Design the bucket, with its arms, for a small robot car that drives under light models and lifts them. Datum: the lift axis, 40 mm above the floor, with the car's middle at y = 0 and x to the rear.

On the left, a servo disc 19.5 across has its outer face at y = -33.5, with four M3 threads on a 14 mm circle. A screw head 4.3 across and 1.7 high stands at its centre. The disc can be set to suit you. On the right, a fixed 5 mm bush runs from y = 33.2 to 35.7 under a 7 mm washer head.

The bucket swings 130° upward from the floor. Between the arms, keep 20 mm away from the axis and, with the bucket down, ahead of x = -8.

The load is 30 g, up to 55 mm wide, hanging 5 mm off the floor. The servo stalls at 0.165 N·m. Every gram here takes grip from the driven wheels. 20,000 a year.

A thin floor has to slide under the load, and the piece must be light. I stamp it from 1.5 mm 5052 aluminium and fold it three times: the back wall and two cheeks that run on as arms. It weighs about 15 g. Steel would nearly triple that.

The floor is 37.5 mm below the axis, so it lies almost flat on the ground, and its flat is 64 mm wide. Five teeth lead it in, with tips rounded at 1.2 mm. Fifteen slots in floor and back wall save about 3 g.

The arms are 10 mm wide. At servo stall, the section through a 3.2 mm hole sees 165 / 24 = 7 MPa. The left arm takes two screws into the disc, and its 4.8 mm centre hole clears the screw head. The right arm turns on the bush in a 5.2 mm hole. Reliefs at the rear corners keep the folds from tearing into each other.

The model, in CadQuery:

```python
"""Bucket."""

import math
import cadquery as cq

M3_CLEAR = 3.2
SHEET_T = BEND_R = 1.5
BEND_OUT = BEND_R + SHEET_T
SLOT_W = 3
CORNER_R = 1
BUCKET_HALF = 35
FLOOR_Z, LIP_X, HEEL_X = -37.5, -44, -19
CHEEK_TIP, CHEEK_NOTCH, KNEE_X = 4, (-26, -13.5), -24.3
ARM_W, ARM_ANGLE, ARM_PITCH, ARM_TAIL = 10, 17, 7, 10.8
HORN_SCREW_HOLE = 4.8
PIVOT_HOLE = 5.2
BACK_X, BACK_HALF, BACK_TOP = -18.5, 28.5, -12.5  # the back wall's outer face
SLOT_PITCH = 7.5
FLOOR_SLOTS, FLOOR_SLOT_X, FLOOR_SLOT_L = 8, -32, 16.6
BACK_SLOTS, BACK_SLOT_Z, BACK_SLOT_L = 7, -24, 16.4
TEETH, TOOTH_PITCH, TOOTH_L, TOOTH_BASE, TOOTH_TIP = 5, 11, 4, 5.6, 2
RELIEF_X = -22.3


def polar(radius, angle):
    return radius * math.cos(math.radians(angle)), radius * math.sin(math.radians(angle))


def along_arm(length, across=0):
    """A point of the bucket's side, measured along the arm from the lift axis, rearward positive."""
    (x, z), (dx, dz) = polar(length, ARM_ANGLE), polar(across, ARM_ANGLE + 90)
    return x + dx, z + dz


def rounded_outline(corners):
    """A sketch through corners (x, y, radius)."""
    points = [corner[:2] for corner in corners]
    outline = cq.Sketch().polygon(points + points[:1])
    for x, y, radius in corners:
        if radius:
            outline = outline.reset().vertices(cq.selectors.NearestToPointSelector((x, y, 0))).fillet(radius)
    return outline.reset()


def bend_section(plane, centre, toward):
    """A quarter ring of the sheet about centre, in the quadrant toward (+-1, +-1)."""
    (x, y), (dx, dy) = centre, toward
    mid = math.sqrt(0.5)
    return (
        plane.moveTo(x + dx * BEND_R, y)
        .lineTo(x + dx * BEND_OUT, y)
        .threePointArc((x + dx * BEND_OUT * mid, y + dy * BEND_OUT * mid), (x, y + dy * BEND_OUT))
        .lineTo(x, y + dy * BEND_R)
        .threePointArc((x + dx * BEND_R * mid, y + dy * BEND_R * mid), (x + dx * BEND_R, y))
        .close()
    )


def floor_outline():
    """The flat of the bucket's floor between its three bends, with teeth, reliefs and slots."""
    side, back = BUCKET_HALF - BEND_OUT, BACK_X - BEND_OUT
    corners = [(LIP_X, side, 0), (LIP_X, -side, 0)]
    for k in range(TEETH):
        y = (k - (TEETH - 1) / 2) * TOOTH_PITCH
        corners[1:1] = [(LIP_X, y + TOOTH_BASE / 2, 0.8), (LIP_X - TOOTH_L, y + TOOTH_TIP / 2, 1.2),
                        (LIP_X - TOOTH_L, y - TOOTH_TIP / 2, 1.2), (LIP_X, y - TOOTH_BASE / 2, 0.8)]
    relief = [(HEEL_X, side, 0), (HEEL_X, BACK_HALF + SHEET_T, 0.75), (RELIEF_X, BACK_HALF + SHEET_T, 0.7), (RELIEF_X, BACK_HALF, 0.7), (back, BACK_HALF, 0)]
    corners += [(x, -y, r) for x, y, r in relief] + relief[::-1]
    slots = [(FLOOR_SLOT_X, (k - (FLOOR_SLOTS - 1) / 2) * SLOT_PITCH) for k in range(FLOOR_SLOTS)]
    return rounded_outline(corners).push(slots).slot(FLOOR_SLOT_L - SLOT_W, SLOT_W, mode="s").reset()


def cheek_outline(driven):
    """A cheek with its cranked arm in x and z. The driven arm runs on over the horn."""
    root, half, slope = FLOOR_Z + BEND_OUT, ARM_W / 2, math.tan(math.radians(ARM_ANGLE))
    rise = half / math.cos(math.radians(ARM_ANGLE))
    tail, tail_r = (ARM_TAIL, 4) if driven else (half, half - 0.1)
    cheek = rounded_outline([(LIP_X, root, 0), (HEEL_X, root, 0), (HEEL_X, HEEL_X * slope - rise, 1.5), (*along_arm(tail, -half), tail_r),
                             (*along_arm(tail, half), tail_r), (KNEE_X, KNEE_X * slope + rise, CORNER_R), (*CHEEK_NOTCH, CORNER_R),
                             (LIP_X, FLOOR_Z + CHEEK_TIP, CORNER_R)])
    screws = [along_arm(k * ARM_PITCH) for k in ((-3, -2, -1, 1) if driven else (-3, -2, -1))]
    return (
        cheek.push(screws).circle(M3_CLEAR / 2, mode="s").reset()
        .push([(0, 0)]).circle((HORN_SCREW_HOLE if driven else PIVOT_HOLE) / 2, mode="s").reset()
    )


def back_outline():
    """The bucket's back wall in y and z."""
    root = FLOOR_Z + BEND_OUT
    back = rounded_outline([(-BACK_HALF, root, 0), (BACK_HALF, root, 0), (BACK_HALF, BACK_TOP, CORNER_R), (-BACK_HALF, BACK_TOP, CORNER_R)])
    slots = [((k - (BACK_SLOTS - 1) / 2) * SLOT_PITCH, BACK_SLOT_Z) for k in range(BACK_SLOTS)]
    return back.push(slots).slot(BACK_SLOT_L - SLOT_W, SLOT_W, angle=90, mode="s").reset()


root = FLOOR_Z + BEND_OUT
bucket = cq.Workplane("XY").workplane(offset=FLOOR_Z).placeSketch(floor_outline()).extrude(SHEET_T)
for side in (-1, 1):
    bend = bend_section(cq.Workplane("YZ").workplane(offset=LIP_X), (side * (BUCKET_HALF - BEND_OUT), root), (side, -1)).extrude(HEEL_X - LIP_X)
    cheek = cq.Workplane("XZ").workplane(offset=-side * BUCKET_HALF).placeSketch(cheek_outline(side < 0)).extrude(side * SHEET_T)
    bucket = bucket.union(bend).union(cheek)
bucket = bucket.union(bend_section(cq.Workplane("XZ"), (BACK_X - BEND_OUT, root), (1, -1)).extrude(BACK_HALF, both=True))
bucket = bucket.union(cq.Workplane("YZ").workplane(offset=BACK_X).placeSketch(back_outline()).extrude(-SHEET_T))

result = bucket
```
